- Grips a drone's frame tube between two plates and holds those plates apart.
- Datum: a point on the tube's axis; x along the tube toward the machine's middle, z away from the upper plate.
- Tube: 30 mm outside, 1 mm wall, must not be dented.
- Upper plate's face at z = -16.5 mm, lower plate's at z = +20.5 mm.
- Two M3 bolts run along z through both plates, at (10.25, 17.75) and (-10.25, -17.75). The upper plate's edge runs parallel to the line through them, 5 mm outside it.
- Loads: about 100 N pulling the plates apart in flight, and 53 N from the tube toward the upper plate when all rotors pull evenly at full thrust; more when one pulls harder.
- Outdoors, wet with pesticide.
- Quantity: 1,000 a year.

The bolts already squeeze the two plates together, so I let the same two bolts close the grip. The clamp is a block 48 mm wide, 37 mm high and 10 mm thick, which fills the space between the plates and ends flush with the upper plate's edge. Its outline is laser-cut from aluminium plate, which needs no mould at this number.

The block stands parallel to the plate's edge, so the tube passes at 30° and the 30.1 mm bore is cut aslant. A 1 mm slit on one side lets the bolt there draw the bore shut round the tube, over the full thickness, without a dent. The bolts sit as near to the tube as they can: 17.75 - 15.05 - 1.7 leaves 1.0 mm of metal between bore and bolt hole. The 3.4 mm holes are 37 mm long, so they are drilled from both ends.

CAD program (CadQuery, mm):

```python
"""Plate clamp left."""

import math
import cadquery as cq

CLEAR = {3: 3.4, 4: 4.5}  # clearance holes of M3 and M4


def tan(angle):
    return math.tan(math.radians(angle))


TUBE_D = 30
TUBE_BORE = TUBE_D + 0.1
SEAT = 1.5  # between the tube and the upper plate
TUBE_LIFT = SEAT + TUBE_D / 2
ARCH_T = 10
ARCH_W = 48
ARCH_TOP = 20.5
ARCH_SCREW_Y = 17.75
ARCH_SLIT_Z = -7.5
ARCH_SLIT = 1
PLATE_CLAMP_CORNER = 1


def arch_screws(hand):
    return [(hand * y * tan(30), y) for y in (ARCH_SCREW_Y, -ARCH_SCREW_Y)]


def slit_collar(hand, corner):
    """A slit collar on a foot. It stands square on the upper plate's edge, and the tube passes through it aslant."""
    arch = (
        cq.Workplane("XY", origin=(0, 0, -TUBE_LIFT))
        .box(ARCH_T, ARCH_W, TUBE_LIFT + ARCH_TOP, centered=(True, True, False))
        .edges("|X and >Z")
        .fillet(corner)
        .rotate((0, 0, 0), (0, 0, 1), -30 * hand)
    )
    bore = cq.Workplane("YZ").circle(TUBE_BORE / 2).extrude(ARCH_W, both=True)
    slit = cq.Workplane("XY", origin=(0, 0, ARCH_SLIT_Z)).box(
        2 * ARCH_W, ARCH_W, ARCH_SLIT, centered=(True, False, False)
    )
    return arch.cut(bore).cut(slit)


hand = 1

screws = (
    cq.Workplane("XY", origin=(0, 0, -TUBE_LIFT))
    .pushPoints(arch_screws(hand))
    .circle(CLEAR[3] / 2)
    .extrude(TUBE_LIFT + ARCH_TOP)
)

result = slit_collar(hand, PLATE_CLAMP_CORNER).cut(screws)
```
